Design the outer shell of a kerosene lantern's tank, which is also the base of its frame. Heights are from the table, positions from the vertical axis.

- Two 14 mm air tubes, each with a 3.2 mm wide rib front and back, enter the top at 38 mm left and right, 56 mm up, rising outward at 15 degrees. Each pulls up with 15 N, half of the 30 N on the lantern's pull ring.
- A 25 mm filler neck enters 40.3 mm in front, 55 mm up, leaning 15 degrees forward.
- A 45 mm burner stands on a flat at 62.5 mm. Its two 6 mm wings and two 4 mm keys reach 19.2 mm out. The wings go in, turn 25 degrees anticlockwise, seen from above, and hold from below; then the keys drop 0.6 mm. Locked, the wings lie 30 degrees clockwise of the left-right line, and the keys square to them.
- An inner roof, 110.6 mm across, is soldered inside at 40 to 44 mm.
- A separate 0.3 mm bottom closes it fuel-tight.

It must hold 364 ml below 43 mm, and stand on a 15 degree slope with the lantern's centre of mass 130 mm up. Foot at most 160 mm across. 200,000 a year, used outdoors.

The shell has to hold fuel and carry two tubes on its top. I draw it from 0.6 mm DC01 steel: at 0.3 mm the top would have an eighth of the bending stiffness. Tin lets the joints be soldered, and black paint protects the outside.

The wall is 112 mm across, which leaves the inner roof 0.1 mm a side for solder. Below 25 mm it steps out to a foot that is 140 mm across with the bottom seamed on. That gives about 430 ml, and the lantern tips only at about 28 degrees (69 mm against 130).

Three draws suit 200,000 a year, and every step widens toward the open mouth, so the punch can leave. The flange left at the mouth becomes one hook of a double seam with the bottom.

The top slopes from the burner's flat down to the wall. Its openings are pierced after drawing: two for the ribbed tubes, one for the neck, and a 34 mm hole with notches for wings and keys. The wing notches lie 25 degrees from the wings' locked position.

The model, in FreeCAD:

```python
"""Tank shell."""

import FreeCAD as App
import Part
from FreeCAD import Vector
from math import copysign, cos, radians, sin, tan

sheet = 0.3
strip = 0.6
solder_gap = 0.08
slip = 0.25  # a side, between drawn pieces
tank_t = 0.6  # the dome carries the tubes
foot_r, tank_r = 70, 56
shoulder_z = 44.5
deck_r, deck_z = 26, 62.5
dome_r, dome_z = 53, 48
dome_rows = [(deck_r, deck_z, 2), (dome_r, dome_z, 2), (53.5, 45.5, 1)]
hook_l = 2.3
heel_r = foot_r - tank_t - 2 * sheet
tank_rows = [(0, deck_z), *dome_rows, (tank_r, shoulder_z, 2), (tank_r, 25, 2), (60.5, 22, 4), (62, 17, 2), (66, 14.5, 5), (heel_r, 6, 10),
             (heel_r, sheet + tank_t, sheet / 2), (heel_r + sheet, sheet + tank_t, sheet / 2), (heel_r + sheet, sheet + hook_l)]
filler_place = App.Placement(Vector(0, -40.3, 55), App.Rotation(Vector(1, 0, 0), 15))
neck_r = 12.5
tube_r = 7
arm_angle = 15
knee = (70.5, 64.5)
arm_way = (cos(radians(arm_angle)), sin(radians(arm_angle)))
arm_place = App.Placement(Vector(knee[0], 0, knee[1]),
                          App.Rotation(Vector(0, 1, 0), Vector(arm_way[1], 0, -arm_way[0]), Vector(-arm_way[0], 0, -arm_way[1]), "ZXY"))
rib_r, rib_at = 1.6, 6.4
burner_turn = -30
deck_hole_r, lock_turn = 17, -25
lug_r = 19.2
wing_w = 6
key_w = 4

sides = [App.Placement(Vector(0, 0, 0), App.Rotation(Vector(0, 0, 1), turn)) for turn in (0, 180)]


def rounded(corners, radii):
    """A closed outline through the corners, joined by arcs; a radius of 0 leaves a corner sharp."""
    at = corners[0]
    edges = []
    for before, corner, after, r in zip(corners, corners[1:], corners[2:], radii):
        u, v = (corner - before).normalize(), (after - corner).normalize()
        half = u.getAngle(v) / 2
        reach = r * tan(half)
        start, end = corner - u * reach, corner + v * reach
        if (start - at).Length > 1e-6:
            edges.append(Part.LineSegment(at, start).toShape())
        if r:
            middle = corner + (v - u).normalize() * (r / cos(half) - r)
            edges.append(Part.Arc(start, middle, end).toShape())
        at = end
    edges.append(Part.LineSegment(at, corners[-1]).toShape())
    edges.append(Part.LineSegment(corners[-1], corners[0]).toShape())
    return Part.Wire(edges)


def shell(rows, thickness=sheet):
    """A thin round wall about z, its section to the right of rows."""
    face = [Vector(row[0], 0, row[1]) for row in rows]
    rights = [(b - a).normalize().cross(Vector(0, -1, 0)) for a, b in zip(face, face[1:])]
    turns = list(zip(rights[:1] + rights, rights + rights[-1:]))
    back = [point + (m + n) * (thickness / (1 + m.dot(n))) for point, (m, n) in zip(face, turns)]
    face_radii = [row[2] for row in rows[1:-1]]
    back_radii = [r + copysign(thickness, -m.cross(n).y) for r, (m, n) in zip(face_radii, turns[1:])]
    section = rounded(face + back[::-1], [*face_radii, 0, 0, *back_radii[::-1]])
    return Part.Face(section).revolve(Vector(0, 0, 0), Vector(0, 0, 1), 360)


def plan_hits(dome, place, x, y):
    """The plan of the points where a line along the axis of place, moved by x and y, meets the dome."""
    a, b = (place.multVec(Vector(x, y, z)) for z in (-100, 100))
    return [Vector(hit.X, hit.Y, 0) for hit in Part.makeLine(a, b).common(dome).Vertexes]


def dome_opening(dome, place, r):
    """The plan of the opening for a round piece that passes through the dome."""
    position = place.Base
    near = min(plan_hits(dome, place, 0, 0), key=lambda hit: (hit - position).Length)
    rim = []
    for k in range(24):
        angle = radians(360 * k / 24)
        hits = plan_hits(dome, place, (r + solder_gap) * cos(angle), (r + solder_gap) * sin(angle))
        rim.append(sorted(hits, key=lambda hit: (hit - near).Length)[1])
    curve = Part.BSplineCurve()
    curve.interpolate(Points=rim, PeriodicFlag=True)
    return Part.Face(Part.Wire([curve.toShape()]))


tank = shell(tank_rows, tank_t)

# the openings for the tubes with their ribs, and the filler neck
dome = shell([(0, deck_z), *dome_rows], tank_t)
tubes = [(side * arm_place * App.Placement(Vector(way * rib_at, 0, 0), App.Rotation()), rib_r if way else tube_r)
         for side in sides for way in (-1, 0, 1)]
for place, r in [*tubes, (filler_place, neck_r)]:
    tank = tank.cut(dome_opening(dome, place, r).extrude(Vector(0, 0, deck_z)))

# the opening for the burner with its wings and keys
tank = tank.cut(Part.makeCylinder(deck_hole_r, deck_z))
for width, height, turn in [(2 * (lug_r + 2 * slip), wing_w + 4 * slip, burner_turn + lock_turn),
                            (key_w + 2 * slip, 2 * (lug_r + 2 * slip), burner_turn)]:
    slot = Part.makeBox(width, height, deck_z, Vector(-width / 2, -height / 2, 0))
    slot = slot.makeFillet(strip, [edge for edge in slot.Edges if edge.BoundBox.ZLength > deck_z / 2])
    tank = tank.cut(slot.rotated(Vector(0, 0, 0), Vector(0, 0, 1), turn))

result = tank.removeSplitter()
Part.show(result)
```
